Job: carry the battery of a small balancing robot and stop it moving sideways, also when the robot is knocked over.
- The pack is 68 x 131 x 44.5 mm and weighs 0.72 kg. It rests on a foam pad, 38 x 120 mm, that is squeezed to 7.75 mm.
- Two plugs enter one long side of the pack. The lower one starts 17.5 mm above the pack's underside.
- Four M4 posts stand at 58 x 141 mm about the pack's middle. Their studs pass through the tray into threaded brackets, which support it beyond 56 mm from the middle at each end.
- The posts stop the pack lengthwise; this part must stop it across.
- Room from the pack's middle: 47 mm across and 81 mm lengthwise. Axle clamps lie 6.5 mm below.
- Allow ten times the pack's weight in a fall. 300 a year.

In a fall the pack pushes sideways with 0.72 x 9.81 x 10 = 71 N. Two bent-up lips take that. Each is 110 mm long in 2 mm aluminium 5052. Even if all of it pressed on the lip's top edge, the bend would see about 17 MPa.

The tray is 73 mm wide, so 69 mm remains between the lips and the pack has 0.5 mm on each side. The lips are 20 mm high over all. They reach 10 mm up the pack, past the foam, and stay 7 mm below the lower plug. They stop short of the corners, which leaves the four 4.5 mm post holes on flat metal. A round-ended relief at each end of a lip keeps the bend from tearing the floor.

The floor is 156 mm long, enough to rest on both brackets. Nothing hangs below it, so the clamps stay clear. It is laser cut and bent twice.

The part in CadQuery (millimetres):

```python
"""Battery tray."""

import cadquery as cq

DECK_HOLES = (58, 141)
DECK_L, DECK_W, DECK_T, BEND_R = 156, 73, 2, 2
LIP_L, LIP_H, LIP_RELIEF = 110, 20, 2.5
CLEAR = {2: 2.4, 2.5: 2.9, 3: 3.4, 4: 4.5, 6: 6.6}


def channel(wide, high, length):
    """A U of sheet along y, open toward +z, with its back on z = 0."""
    inside = (
        cq.Workplane("XY")
        .box(wide - 2 * DECK_T, length, high, centered=(True, True, False))
        .edges("|Y and <Z")
        .fillet(BEND_R)
        .translate((0, 0, DECK_T))
    )
    return (
        cq.Workplane("XY")
        .box(wide, length, high, centered=(True, True, False))
        .edges("|Y and <Z")
        .fillet(BEND_R + DECK_T)
        .cut(inside)
    )


def deck():
    return (
        cq.Workplane("XY")
        .box(DECK_W, DECK_L, DECK_T, centered=(True, True, False))
        .edges("|Z")
        .fillet(3)
        .faces(">Z")
        .workplane()
        .rarray(*DECK_HOLES, 2, 2)
        .hole(CLEAR[4])
    )


def tray_floor():
    """The flat part of the tray, with a round-ended relief at both ends of each lip."""
    back = BEND_R + DECK_T
    return (
        deck()
        .faces(">Z")
        .workplane(origin=(0, 0, DECK_T))
        .pushPoints([(-DECK_W / 2, 0), (DECK_W / 2, 0)])
        .rect(2 * back, LIP_L)
        .cutThruAll()
        .rarray(DECK_W, LIP_L + LIP_RELIEF, 2, 2)
        .slot2D(2 * back + DECK_T + LIP_RELIEF, LIP_RELIEF)
        .cutThruAll()
    )


result = tray_floor().union(channel(DECK_W, LIP_H, LIP_L))
```
